- Carries a 125 N pull from a data cable into its plug's housing, so that none reaches the soldered joints.
- Datum: front face of the housing's groove, on the cable's axis (mm).
- Cable: PVC jacket 6.6 across. Its braid is folded back over the jacket, 7.0 across, and ends at x=3.
- Housing, split along the axis: groove x=0 to 3.5, 12.8 wide and 9.7 high, its side walls drafted 2°; then a round exit 8.5 across, to x=6.
- A pull tab passes 6.0 above the axis outside the housing.
- The cable must stay free to bend close behind the plug.
- Must not squeeze the signal pairs.
- In use at 0 to 70 °C; 200,000 needed each year.

Gripping the jacket by pressure would squeeze the pairs, so the pull goes through a bond and a shape instead. Soft PVC is moulded onto the cable, because it bonds to a jacket of the same plastic and still bends with it.

A flange 11.4 wide and 9.5 high fills the groove lengthwise. The flat part of its rear face bears on the groove over about 29 mm²: 125 / 29 = 4.3 MPa. The flange also encloses the last 3 mm of braid. If the braid alone took the load, its bond would see 125 / (π x 7 x 3) = 1.9 MPa. Creep at 70 °C is to be tested.

Behind the flange a sleeve 8.6 across is nipped by the 8.5 exit and runs on to x = 13, with a wall of 1 mm. It clears the pull tab by 1.7 mm. The flange drafts by 2° each way from the axis, where the mould parts, and its corners are rounded.

The part in CadQuery (millimetres):

```python
"""Strain relief. Moulded into the end of the folded-back braid, so that a pull passes from braid and jacket to the flange.
The brief's datum lies at x=61, y=0, z=4.25 here."""

import cadquery as cq

height = 8.5
axis_z = height / 2
inner_draft = 2
gap = 0.1
groove_x = (61, 64.5)
groove_h = 4.85
cable_d, boot_d, boot_end = 6.6, 8.6, 74
jacket_x = 54.5
flange_y = 5.7
braid_d, braid_end = 7, 64


def rod(d, x0, x1):
    """A cylinder on the cable's axis."""
    return cq.Workplane("YZ", origin=(x0, 0, axis_z)).circle(d / 2).extrude(x1 - x0)


# Upper half of the flange, narrowing from the cable's axis to its end
flange = (
    cq.Workplane("XY", origin=(sum(groove_x) / 2, 0, axis_z))
    .rect(groove_x[1] - groove_x[0], 2 * flange_y)
    .extrude(groove_h - gap, taper=inner_draft)
    .edges("not #Z")
    .fillet(0.6)
    .faces(">Z")
    .edges()
    .fillet(0.5)
)

boot = (
    rod(boot_d, groove_x[1] - 1, boot_end)
    .faces(">X")
    .edges()
    .fillet(0.5)
    .union(flange)
    .union(flange.mirror("XY", (0, 0, axis_z)))
    .cut(rod(cable_d, jacket_x, boot_end))
    .cut(rod(braid_d, jacket_x, braid_end))
)

result = boot
```
